This plate closes the top of a six-armed drone's hub and carries its taped-on electronics; 3 are needed a year. Measured from the hub's centre with y forward, M3 screws pass it at (±10, ±94), (±31, ±19), (±52, ±9), (±92, ±9) and on a 38 mm radius at 60, 120, 240 and 300 degrees, leads rise through a 56 mm opening in the centre and a grommet for a 20 mm hole at (0, 62), and a sensor's bracket stands across the front from y = 109. Four folding arms run beneath it at those same four angles, out to a radius of 100 mm, where each can press upward with 171 N at peak thrust; a 3 mm ring, 88 mm across, stiffens the middle.

The plate has to stay light and still hold down four arms at its rim. I make it 2 mm thick in 7075-T6, drilled and milled from sheet. A twelve-sided outline, 210 mm across flats, covers the arms to their 100 mm radius and stays 4 mm short of the sensor's bracket. The front screws keep about 9 mm of metal to the edge.

Windows take out mass: four of 28 x 22 mm between the arms and two of 26 x 20 mm over the fixed arms. There is another of 22 x 18 mm at the rear. They leave a strip about 40 mm wide along each folding arm. There, 171 N at a 45 mm lever gives 7.7 N m on 27 mm³, or about 290 MPa, under 60% of the alloy's yield. Window corners have radii of 5 and 6 mm, which a 4 mm cutter can follow and which keep cracks from starting.

The part in CadQuery (millimetres):

```python
"""Top plate."""

import math
import cadquery as cq

AZIMUTH = {1: 120, 2: 180, 3: 240, 4: 300, 5: 0, 6: 60}  # degrees from +x; 90 is forward
FOLD_WAY = {1: 1, 3: -1, 4: 1, 6: -1}  # each folds toward its fixed neighbour
M3_CLEAR = 3.4
PLATE_T = 2
HUB_AF = 210
HUB_OPENING = 56
SIDE_WINDOW_R, END_WINDOW_R, GROMMET_HOLE = 71, 62, 20
ROOT_CLAMP_X = (52, 92)
TOP_SCREW_Y = 9
END_BOLT_X = 10
END_BOLT_Y = 94
POST_X = 31
POST_Y = 19
PIVOT_R = 38


def polar(radius, angle):
    return radius * math.cos(math.radians(angle)), radius * math.sin(math.radians(angle))


def corners(x, y):
    return [(-x, -y), (x, -y), (x, y), (-x, y)]


PIVOTS = [polar(PIVOT_R, AZIMUTH[n]) for n in FOLD_WAY]
TOP_SCREWS = [(side * x, y) for side in (-1, 1) for x in ROOT_CLAMP_X for y in (-TOP_SCREW_Y, TOP_SCREW_Y)]
END_BOLTS = corners(END_BOLT_X, END_BOLT_Y)
DECK_POSTS = corners(POST_X, POST_Y)
HUB_CORNER_R = HUB_AF / 2 / math.cos(math.radians(15))


def window(length, width, radius):
    return (
        cq.Workplane("XY")
        .box(length, width, PLATE_T, centered=(True, True, False))
        .edges("|Z")
        .fillet(radius)
    )


plate = (
    cq.Workplane("XY")
    .polyline([polar(HUB_CORNER_R, angle) for angle in range(15, 375, 30)])
    .close()
    .extrude(PLATE_T)
    .edges("|Z")
    .fillet(12)
)

for angle in (30, 150, 210, 330):  # lightening windows
    plate = plate.cut(
        window(28, 22, 6).translate((SIDE_WINDOW_R, 0, 0)).rotate((0, 0, 0), (0, 0, 1), angle)
    )
for side in (-1, 1):
    plate = plate.cut(window(26, 20, 5).translate((side * sum(ROOT_CLAMP_X) / 2, 0, 0)))
plate = plate.cut(window(22, 18, 5).translate((0, -END_WINDOW_R, 0)))

result = (
    plate.faces(">Z")
    .workplane(origin=(0, 0, PLATE_T))
    .tag("top")
    .hole(HUB_OPENING)
    .workplaneFromTagged("top")
    .pushPoints([(0, END_WINDOW_R)])
    .hole(GROMMET_HOLE)
    .workplaneFromTagged("top")
    .pushPoints(PIVOTS + DECK_POSTS + END_BOLTS + TOP_SCREWS)
    .hole(M3_CLEAR)
)
```
